Two motor leads, each 4 mm thick, cross a robot's elbow joint and are twisted by up to 130 degrees either way. They must be anchored just before their plugs, by a part that is put in from behind the elbow.

The elbow's back wall is 10 mm thick with an 8 mm hole; its rear face and the hole's centre are the datum. The leads run level across the hole's line, 46 and 58 mm in front of that face, with their centres 3.8 mm above the hole's centre. An M4 thread in the wall lies 12 mm above the hole and 2 mm to the right, as seen from behind. A cable tie, 2.5 mm wide and 1 mm thick, will bind the leads. No oil or water gets in. Plan for 300 a year.

Access from behind through a small hole leads to a long pin with a foot. The pin is 7.6 mm in diameter, which slides through the 8 mm hole, and 60 mm long, so that its tip reaches just under the farther lead. PA12 is kind to cable sheaths, and printing forms the small seats without a mould.

Two notches, 2 mm deep, let each lead sink in by half its thickness. The 8 mm rib between them keeps the leads 12 mm apart. Behind the nearer lead a slot of 3.1 × 1.6 mm passes the tie, which loops round the tip and over both leads. When drawn tight it presses them against the rib, so they can neither turn nor slide.

The foot is 12 × 24 × 3 mm and takes one M4 screw. Since the screw stands 12 mm off the pin, the two together stop the post from turning.

The part in FreeCAD (millimetres):

```python
"""Lead post. Its foot is screwed to the elbow's rear face at z = 0, and its pin stands on the hole's centre. z points back out of the wall, y up, and x to the right as seen from behind. Its tip has a seat for each motor lead, and behind them a slot for the tie."""

import FreeCAD as App
import Part
from FreeCAD import Vector

LEAD_IN = 0.5
CLEARANCE = {3: 3.4, 4: 4.5, 5: 5.5, 6: 6.6}
LEFT, RIGHT = 1, -1
SIDES = (LEFT, RIGHT)

ELBOW_BACK = -52  # here the z midway between the two leads
LEAD_POST = 7.6
LEAD_POST_FOOT, LEAD_POST_SCREW = (12, 24, 3), (2, 12)  # width, length, thickness; from the post
LEAD_SEAT = 6
LEAD_TIE = (2.5, 1)

CABLE_D = 4


def lead_slot(y, z):
    """A slot along x for a lead, long in z, with its centre at y and z."""
    r, x = CABLE_D / 2, -LEAD_POST
    low, high = z - CABLE_D / 2, z + CABLE_D / 2
    a, b = Vector(x, y - r, low), Vector(x, y - r, high)
    c, d = Vector(x, y + r, high), Vector(x, y + r, low)
    outline = Part.Wire([
        Part.LineSegment(a, b).toShape(),
        Part.Arc(b, Vector(x, y, high + r), c).toShape(),
        Part.LineSegment(c, d).toShape(),
        Part.Arc(d, Vector(x, y, low - r), a).toShape(),
    ])
    return Part.Face(outline).extrude(Vector(2 * LEAD_POST, 0, 0))


(width, length, thickness), (x, y), half = LEAD_POST_FOOT, LEAD_POST_SCREW, LEAD_SEAT + CABLE_D / 2
slot = [size + 0.6 for size in LEAD_TIE]

tip = ELBOW_BACK - half
post = Part.makeCylinder(LEAD_POST / 2, -tip, Vector(0, 0, tip))
post = post.makeChamfer(LEAD_IN, [e for e in post.Edges if abs(e.CenterOfMass.z - tip) < 0.01])

foot = Part.makeBox(width, length, thickness, Vector(x - width / 2, y / 2 - length / 2, 0))
foot = foot.makeFillet(4, [e for e in foot.Edges if e.BoundBox.ZLength > thickness / 2])
post = post.fuse(foot).removeSplitter()

for side in SIDES:
    post = post.cut(lead_slot(LEAD_POST / 2, ELBOW_BACK + side * half))

tie = Part.makeBox(slot[0], 2 * LEAD_POST, slot[1], Vector(-slot[0] / 2, -LEAD_POST, ELBOW_BACK + half))
post = post.cut(tie)

screw = Part.makeCylinder(CLEARANCE[4] / 2, thickness + 2, Vector(x, y, -1))
post = post.cut(screw)

result = post.removeSplitter()
Part.show(result)
```
